- Battery door in the underside of a floor robot; the owner opens it with a cross-head screwdriver. It must not hang below the base.
- Datum: middle of the opening; z = 0 at the base's underside, upward.
- Opening: 32.6 × 80.6 mm, with a ledge at z 1.8. At the +y end a bay 12.1 mm wide runs on to y 50.8, with its roof at z 3.3 and a pilot hole for a 2.2 mm screw at y 45.
- At the −y end the wall has two windows at x ±8, each 6.6 mm wide, z 2 to 5, 4 mm deep.
- Cell: 18.6 × 68 mm, 38 g, along y, axis at x −3.5, z 12.5. It lies on a foam pad, 10 × 28 × 2 mm, and must not rattle or roll. Ribs in the base above it let it rise by 0.15 mm at most.
- 100,000 a year.

The door is a flat ABS moulding, 32 × 80 mm and 1.8 mm thick. It fills the opening with 0.3 mm of play and lies level with the underside.

Two tongues at one end, 6 mm wide and 2.5 mm long, hook into the windows. One screw through a tab at the other end then holds the whole door, so the owner has a single screw to undo. The tab is 3.3 mm high and hollowed from below, which sinks the screw's seat by 1.8 mm, the height of its head, and leaves 1.5 mm of plastic there. A shallow oval, 16 × 5.6 mm, gives a thumb some hold.

Inside, two ribs at y ±18 are cut to the cell's curve with 0.15 mm of play and stop it from rolling. The cell's underside lies 1.4 mm above the door, so the 2 mm pad is squeezed by 0.6 mm, and still by 0.45 mm with the cell up against the base's ribs, and keeps it from rattling.

The model, in build123d:

```python
"""Hatch. Here z = 0 is the floor under the robot, and the base's underside is at z = 6."""

from math import radians, tan
from build123d import *

WALL = 2
DRAFT = 1
LEAD_IN = 0.3
SMALL_HOLE = 2.5
UNDER = 6  # floor clearance
FLOOR = UNDER + WALL
HATCH_W = 32
HATCH_L = 80
HATCH_T = 1.8
TAB_W, TAB_END, HATCH_SCREW_Y, GRIP, GRIP_Y = 11.5, 50.5, 45, (5.6, 16), 30.5
TAB_FLOOR, TAB_TOP = 7.8, 9.3
TONGUE_X = 8
TONGUE_W = 6
TONGUE_L = 2.5
TONGUE_Z = (FLOOR + 0.1, FLOOR + 1.6)
CELL_D = 18.6
CELL_Z = 18.5
SADDLE_Y = 18
CELL_SIDE = -3.5
CUT = Mode.SUBTRACT
ORIGIN = [(0, 0)]


def lean(height, draft=DRAFT):
    return abs(height) * tan(radians(draft))


def outline(*corners):
    """A closed outline through corners (u, v) or (u, v, fillet radius)."""
    with BuildSketch() as sketch:
        Polygon(*[corner[:2] for corner in corners], align=None)
        for u, v, *radius in corners:
            if radius:
                fillet(sketch.vertices().sort_by_distance((u, v, 0))[0], radius[0])
    return sketch.sketch


def panel(xs, ys, radius=0, grow=0):
    """A rectangle between two x and two y, grown all round."""
    corner = (radius + grow,) if radius else ()
    x0, x1, y0, y1 = min(xs) - grow, max(xs) + grow, min(ys) - grow, max(ys) + grow
    return outline((x0, y0, *corner), (x1, y0, *corner), (x1, y1, *corner), (x0, y1, *corner))


def pad(width, length, radius=0, grow=0):
    return panel((-width / 2, width / 2), (-length / 2, length / 2), radius, grow)


def oval(length, width, rotation=0):
    with BuildSketch() as sketch:
        SlotOverall(length, width, rotation=rotation)
    return sketch.sketch


def place(solid, places, mode):
    with Locations(*places):
        add(solid, mode=mode)


def turned(corners, places=ORIGIN, mode=Mode.ADD):
    """Revolves a section (r, z) about an upright axis at each place."""
    place(revolve(Plane.XZ * outline(*corners), Axis.Z, mode=Mode.PRIVATE), places, mode)


def drafted(sketch, z0, z1, places=ORIGIN, mode=Mode.ADD, draft=DRAFT, blend=0):
    """Extrudes an outline from z0, where it has its size, to z1; it narrows on the way, and blend rounds its far edge."""
    solid = extrude(sketch, abs(z1 - z0), dir=(0, 0, 1), taper=draft, mode=Mode.PRIVATE)
    if blend:
        solid = solid.fillet(blend, solid.faces().sort_by(Axis.Z)[-1].edges())
    place(Pos(0, 0, z0) * (solid if z1 > z0 else solid.mirror(Plane.XY)), places, mode)


def straight(sketch, z0, z1, places=ORIGIN, mode=Mode.ADD):
    drafted(sketch, z0, z1, places, mode, 0)


def bore(places, mouth, end, d, draft=0, lead=LEAD_IN):
    """A hole, d across behind the lead-in at its mouth."""
    way = 1 if end > mouth else -1
    start = [(d / 2 + lead, mouth), (d / 2, mouth + way * lead)] if lead else [(d / 2, mouth)]
    turned([(0, mouth), *start, (d / 2 - lean(end - mouth, draft), end), (0, end)], places, CUT)


def tab_outline(grow=0):
    half, end = TAB_W / 2 + grow, TAB_END + grow
    return outline((-half, HATCH_L / 2 - 1 - grow), (half, HATCH_L / 2 - 1 - grow), (half, end, 4 + grow), (-half, end, 4 + grow))


def saddle(z0, z1, width, across=0):
    """Two cross ribs that cradle the cell, about the opening's centre."""
    with BuildPart() as ribs:
        drafted(pad(width, 1.4), z0, z1, [(across, SADDLE_Y), (across, -SADDLE_Y)])
        with Locations((CELL_SIDE, 0, CELL_Z)):
            Cylinder(CELL_D / 2 + 0.15, HATCH_L, rotation=(90, 0, 0), mode=CUT)
    return ribs.part


top = UNDER + HATCH_T
tongues = [(s * TONGUE_X, -HATCH_L / 2) for s in (1, -1)]
with BuildPart() as hatch:
    straight(pad(HATCH_W, HATCH_L, 1), UNDER, top)
    drafted(tab_outline(), UNDER, TAB_TOP)
    straight(tab_outline(-1.2) & panel((-TAB_W, TAB_W), (HATCH_L / 2 + 1, TAB_END)), UNDER, TAB_FLOOR, mode=CUT)
    bore([(0, HATCH_SCREW_Y)], TAB_FLOOR, TAB_TOP, SMALL_HOLE, lead=0)
    straight(oval(GRIP[1], GRIP[0], 90), UNDER, UNDER + 0.7, [(0, GRIP_Y)], CUT)
    straight(panel((-TONGUE_W / 2, TONGUE_W / 2), (0, 3)), top, TONGUE_Z[1], tongues)
    straight(outline((-TONGUE_W / 2, 0), (-TONGUE_W / 2, -TONGUE_L, 1), (TONGUE_W / 2, -TONGUE_L, 1), (TONGUE_W / 2, 0)), *TONGUE_Z, tongues)
    add(saddle(top, top + 4.5, 17, CELL_SIDE))

result = hatch.part
```
